Please design the upright rear wall of a pellet hopper. Heights count from the auger's axis, widths from the centreline.

The side walls end against this wall. Their outer faces are 82 mm out at 50 mm up, lean outward to 231 mm at 234 mm up, then stand upright to the rim at 279 mm. Inside, a 45 degree panel meets the wall 203 mm up, so feed touches it only above that line. From behind, four M5 screws at 44 and 93 mm to each side, 97 mm up, draw it to the pedestal across a 3 mm gap, which a shim fills. Those screws are turned from outside only.

Two lid hinges sit behind it at 203 mm to each side. Each has two M4 screws 24 mm apart, 248 mm up, which thread into a backing plate inside the wall. Each hinge resists closing with 2.5 N m. Sun, dust and brackish damp; 50 a year.

Only 76 mm of feed ever leans on this wall, about 650 x 9.81 x 0.076 = 485 Pa, so stiffness against pressure decides nothing. The wall can be a flat 2 mm sheet of 5052-H32, laser-cut and welded in, with no bend.

Its outline follows the outer faces of the side walls. The sheet therefore covers their ends, and each seam is an outside corner that the welder can reach from behind. It stops at 50 mm, where the side walls stop.

The four waist screws can be reached from outside only, so they get M5 clinch nuts, pressed from the inner face into 6.4 mm holes before welding. The hinge screws need plain 4.5 mm holes, because the backing plates hold their threads and spread the hinges' moment over the thin sheet. Powder coating follows, with the threads masked.

The part in FreeCAD (millimetres):

```python
"""Hopper back. Here z = 0 lies 220 mm below the auger's axis, and +y points to the rear."""

import FreeCAD as App
import Part
from FreeCAD import Vector
from math import cos, radians, tan

SHEET = 2
CLEAR = {3: 3.4, 4: 4.5, 5: 5.5, 6: 6.6, 8: 9}
CLINCH_HOLE = {4: 5.4, 5: 6.4, 6: 8.7}
FRAME_Y = 221
WELD_ROOM = 3  # the gap between this wall and the pedestal, which a shim fills
AUGER_Z = 220
TUBE_D = 65
SLOPE = 51
RIM_X = 231
RIM_Z = 499
VEE_Z = AUGER_Z - TUBE_D / 2 / cos(radians(SLOPE))
BAND_Z = VEE_Z + RIM_X * tan(radians(SLOPE))
WAIST_SCREWS, WAIST_SCREW_Z = (-93, -44, 44, 93), 317
HOPPER_REAR = FRAME_Y - WELD_ROOM
INSIDE_REAR = HOPPER_REAR - SHEET
TROUGH_TOP = 270
LID_REAR = 223
HINGE_X = 203
HINGE_Y = LID_REAR + 5
HINGE_Z = 484
HINGE_LEAF = 2
HINGE_SCREW_X = 12
HINGE_UP = 10
HINGE_DOWN = 16
Y = Vector(0, 1, 0)
SIDES = (-1, 1)


def holes(places, d, depth):
    return [Part.makeCylinder(d / 2, depth, p, -Y) for p in places]


def outline(points):
    return Part.Face(Part.makePolygon([Vector(x, INSIDE_REAR, z) for x, z in [*points, points[0]]]))


def mirrored(points):
    """A right half, from the bottom up, closed by its mirror image."""
    return [*points, *((-x, y) for x, y in reversed(points) if x)]


def vee_x(z):
    """Half the hopper's width at a height."""
    return (z - VEE_Z) / tan(radians(SLOPE))


shim_seats = [Vector(x, FRAME_Y + SHEET, WAIST_SCREW_Z) for x in WAIST_SCREWS]
hinge_places = [Vector(s * HINGE_X, HINGE_Y, HINGE_Z) for s in SIDES]
hinge_upper = [Vector(s * HINGE_SCREW_X, LID_REAR + HINGE_LEAF - HINGE_Y, HINGE_UP) for s in SIDES]
hinge_lower = [p + Vector(0, 0, -HINGE_UP - HINGE_DOWN) for p in hinge_upper]
hopper_hinge_seats = [h + p for h in hinge_places for p in hinge_lower]
HINGE_PAD = LID_REAR + HINGE_LEAF - HOPPER_REAR

part = outline(mirrored([(vee_x(TROUGH_TOP), TROUGH_TOP), (RIM_X, BAND_Z), (RIM_X, RIM_Z)])).extrude(Y * SHEET)
part = part.cut(holes(shim_seats, CLINCH_HOLE[5], 3 * SHEET + WELD_ROOM))
part = part.cut(holes(hopper_hinge_seats, CLEAR[4], HINGE_PAD + 2 * SHEET))

result = part
Part.show(result)
```
